When a tool head is raised into its carrier, this piece catches the top of one of the head's two upright plates, centres it and stops it with its pin holes in line. It sits between two parallel beams, 25 mm apart and 180 high, with a deck on top of them. Horns on the beams lead the plate into the gap, and a slanting plate crosses the gap at either end, 293 from the middle at its nearest. Measured from the beams' lower edge and the middle of the plate: the plate is 20 thick, ±255 wide at height 0 and ±205 at its top, 140 up. That top has a notch 40 off the middle, 50 wide at its mouth, 30 at its floor and 30 deep. The plate's top corners are rounded to 30, and the notch's corners to 5. Locking pins cross at ±160, 60 up, in 50 mm holes with 0.5 mm of slack. While they go in, the head may press up with 8 kN. A head turned round must not fit. Eight are needed a year, for use in sea water; carrier and head are painted, and carry anodes.

The piece has to be a funnel, a stop and a key at once, and one flat profile can do all three. It is laser cut from 25 mm S355, which fills the space between the beams and leaves the 20 mm plate 5 mm of side room.

The pocket follows the plate's outline at 0.4 mm. Its flanks slope 50 mm over 140, so a head that arrives up to 50 mm aside is led to the middle. The entry corners are rounded to 15 mm so that they do not catch. A tooth fits the off-centre notch; on a head turned round it meets solid plate and keeps it from rising home.

The outline is 580 mm wide and runs up to the deck, so the 8 kN passes straight into the deck. The pins cross inside the open pocket and need no holes here. Weld only the two ends, where no bead can reach the moving plate.

The piece is painted with the carrier after welding, but its pocket has no room for that: 0.3 mm of paint on both pocket and plate overfills the 0.4 mm gap by 0.2 mm, and on these flanks that jams the plate 0.6 mm low, more than the pins' 0.5 mm of slack. So the pocket's whole edge is masked before painting, and a note in the program calls for it. The plate's designer is asked to mask the plate's edge too, from height 0 up and round the notch: paint on the plate alone would leave 0.1 mm, and laser cuts in steel this thick stray by more. The anodes of carrier and head protect the bare steel there.

CAD program (build123d, mm):

```python
"""Spine seat. Between two beams: its flanks lead the top of the head's plate in from 50 aside, its top stops it with the pin holes in line, and its tooth bars a head that is turned round.
It is welded at its two ends only, clear of the plate.
Mask the pocket's whole edge before painting, and leave it bare like the plate's: 0.3 of paint on both would jam the plate 0.6 low.
x runs from the plate's middle and y up from the floor: the beams' lower edge lies at y = 1955, the deck's underside at 2135"""

from math import radians, sin, tan
from build123d import *

CROWN, CROWN_KEY = [(255, 1955), (205, 2095)], (40, 50, 30)  # the plate's tapered flank, and the place, width and depth of the notch that keys it
DECK_Z = 2135
SEAT_T = 25
SEAT_HALF = 290
SEAT_PLAY = 0.4
UP = Vector(0, 0, 1)


def rounded(corners, closed=True):
    """A wire through corners (x, y) or (x, y, radius)."""
    points, marks = [Vector(c[0], c[1]) for c in corners], []
    for k, (p, c) in enumerate(zip(points, corners)):
        if len(c) < 3 or not closed and k in (0, len(points) - 1):
            marks.append((p, None, p))
            continue
        a, b = (points[k - 1] - p).normalized(), (points[(k + 1) % len(points)] - p).normalized()
        half = radians(a.get_angle(b)) / 2
        marks.append((p + a * (c[2] / tan(half)), p + (a + b).normalized() * (c[2] / sin(half) - c[2]), p + b * (c[2] / tan(half))))
    edges = []
    for k, (start, middle, end) in enumerate(marks):
        if middle is not None:
            edges.append(Edge.make_three_point_arc(start, middle, end))
        if closed or k < len(marks) - 1:
            edges.append(Edge.make_line(end, marks[(k + 1) % len(marks)][0]))
    return Wire(edges)


def outline(corners):
    face = Face(rounded(corners))
    return face if face.normal_at().Z > 0 else Face(rounded(corners[::-1]))


def flipped(corners):
    return [(-c[0], *c[1:]) for c in reversed(corners)]


def symmetric(half):
    return half + [c for c in flipped(half) if c[0]]


def shifted(at, spots):
    return [(at[0] + x, at[1] + y) for x, y in spots]


def offset_path(path, by):
    """The path moved to its left."""
    normals = [UP.cross(Vector(*b) - Vector(*a)).normalized() for a, b in zip(path, path[1:])]
    pairs = zip([normals[0], *normals], [*normals, normals[-1]])
    return [(p[0] + (m := (a + b) * (by / (1 + a.dot(b)))).X, p[1] + m.Y) for p, (a, b) in zip(path, pairs)]


CROWN_NOTCH = shifted((CROWN_KEY[0], CROWN[1][1]), symmetric([(CROWN_KEY[1] / 2, 0), (CROWN_KEY[1] / 2 - 10, -CROWN_KEY[2])]))

(right, _), *crown, (left, _) = offset_path(CROWN + CROWN_NOTCH + flipped(CROWN), -SEAT_PLAY)
low = CROWN[0][1]
with BuildPart() as seat:
    with BuildSketch():
        add(outline([(right, low, 15), *((*corner, 5) for corner in crown), (left, low, 15), (-SEAT_HALF, low), (-SEAT_HALF, DECK_Z), (SEAT_HALF, DECK_Z), (SEAT_HALF, low)]))
    extrude(amount=SEAT_T)

result = seat.part
```
